- Four soft keys in one piece, for a lamp's hand control.
- Heights are from the case's underside. The lid's inner face is at 9.8 mm and its outer face at 11.6 mm.
- The lid has four 7 mm holes in a row, 9.5 mm apart.
- A circuit board lies below with its top at 4.5 mm. Under each hole is a switch, 6 mm square, whose button ends at 8.8 mm. It needs 2.6 N and 0.25 mm of travel, and returns by itself.
- No screws or glue: the piece is trapped between lid and board, and should also keep the board from rattling.
- The room between lid and board is 19 mm wide and 60 mm long.
- Fingers must find the keys by touch. Indoors; 200,000 a year.

Each key must move about half a millimetre and never stick, so the piece is pressed from silicone and flexes instead of sliding.

A web 0.8 mm thick lies against the lid's inner face. It leaves 0.2 mm over the switches, so none is pressed at rest. The keys are 6.5 mm across, with 0.25 mm of room all round in their holes, and stand 0.2 mm proud with rounded edges.

Two rails, 1.5 mm wide, run along the sides and pass the switches. They are 5.5 mm high in a gap of 5.3 mm, and that 0.2 mm of squeeze holds both keypad and board. The web spans 12.9 mm between them, which keeps it soft under the finger. The whole pad is 39 mm long and 15.9 mm wide.

The part in CadQuery (millimetres):

```python
"""Keypad."""

import cadquery as cq

PCB_T = 1
CASE_H = 11.6
CASE_WALL = 1.8
CONTROL_Z = 3.5
RAIL_Y = 7.2
KEYS_X = [9.5 * (k - 1.5) for k in range(4)]
KEY_D = 6.5
KEY_OUT = 0.2
KEY_WEB = 0.8

top, length = CASE_H - CASE_WALL, 2 * KEYS_X[-1] + KEY_D + 4

keypad = (
    cq.Workplane("XY", origin=(0, 0, top))
    .rect(length, 2 * RAIL_Y + 1.5)
    .extrude(-KEY_WEB)
)
rails = (  # rails, squeezed between lid and board
    cq.Workplane("XY", origin=(0, 0, top))
    .pushPoints([(0, -RAIL_Y), (0, RAIL_Y)])
    .rect(length, 1.5)
    .extrude(CONTROL_Z + PCB_T - 0.2 - top)
)
key = cq.Solid.makeCone(KEY_D / 2, KEY_D / 2 - 0.1, CASE_WALL + KEY_OUT)
keys = (
    cq.Workplane("XY", origin=(0, 0, top))
    .pushPoints([(x, 0) for x in KEYS_X])
    .eachpoint(lambda loc: key.moved(loc), True)
)
keypad = keypad.union(rails).union(keys).faces(">Z").edges().fillet(0.5)

result = keypad
```
